Inside a robot's sealed battery box, one contactor feeds the positive terminals of two motor inverters. Design the conductor between them. Datum: midway between the inverter terminals; x across, y forward.

- Inverter terminals at (±87, 0), 18 mm across; contactor terminal at (-40, 66), 16 mm across. All three have M8 threads and stand at one height.
- Up to 197 A in all at full power, shared by the inverters, for half an hour.
- Up to 118 V. A bare negative conductor runs parallel behind, its edge at y -29.
- Vibration from rough ground; warm, dry air.
- Must come off with a spanner when an inverter is replaced.
- 100 a year.

All three terminals stand at one height, so one flat piece can join them without bends or extra joints. Two cables would need four crimped lugs, and two of them would be stacked on one terminal.

I laser-cut it from 3 mm copper as an unequal T: a bar across both inverters, 196 mm long, with a stem at x -40 to the contactor. It is 22 mm wide throughout, which covers the 18 mm terminals and leaves 18 mm of air to the negative conductor.

The section is 66 mm², so the stem carries 197 A at 3 A/mm². The stem's resistance is about 18 µΩ, and the whole piece loses only about 1 W.

Each terminal gets a 9 mm hole, which gives an M8 bolt 1 mm of play for the units' positions. Corners have 4 mm radii, also where the stem meets the bar. Tin keeps the contact faces from oxidising.

The model, in OpenSCAD:

```openscad
/*
Plus busbar.

Seen from above, x points left and y to the rear, against the brief's y; the origin lies 100 mm behind the brief's datum.
*/

$fn = 96;

SIDES = [1, -1];  // left, right
CLEAR_8 = 9;
INVERTER_X = 87;
INVERTER_Y = -40;
PLUS_POST = [0, -60];
CONTACTOR_POSTS = [[0, -16], [0, 16]];
PLUS_CONTACTOR = [-40, -182];
BAR_W = 22;
BAR_T = 3;
FILLET_R = 4;
eps = 0.01;

INVERTERS = [for (s = SIDES) [s * INVERTER_X, INVERTER_Y]];
stem = PLUS_CONTACTOR + CONTACTOR_POSTS[1];
posts = [for (at = INVERTERS) at + PLUS_POST, stem];

y = posts[0].y;
x0 = min([for (p = posts) p.x]);
x1 = max([for (p = posts) p.x]);

module fillet_all(r) {
    offset(r = r) offset(delta = -r)
        offset(r = -r) offset(delta = r)
            children();
}

module shape() {
    fillet_all(FILLET_R) {
        translate([(x0 + x1) / 2, y])
            square([x1 - x0 + BAR_W, BAR_W], center = true);
        translate([stem.x, (y + stem.y) / 2])
            square([BAR_W, y - stem.y + BAR_W], center = true);
    }
}

module bar() {
    difference() {
        linear_extrude(height = BAR_T)
            shape();
        for (p = posts)
            translate([p.x, p.y, -eps])
                cylinder(h = BAR_T + 2 * eps, d = CLEAR_8);
    }
}

bar();
```
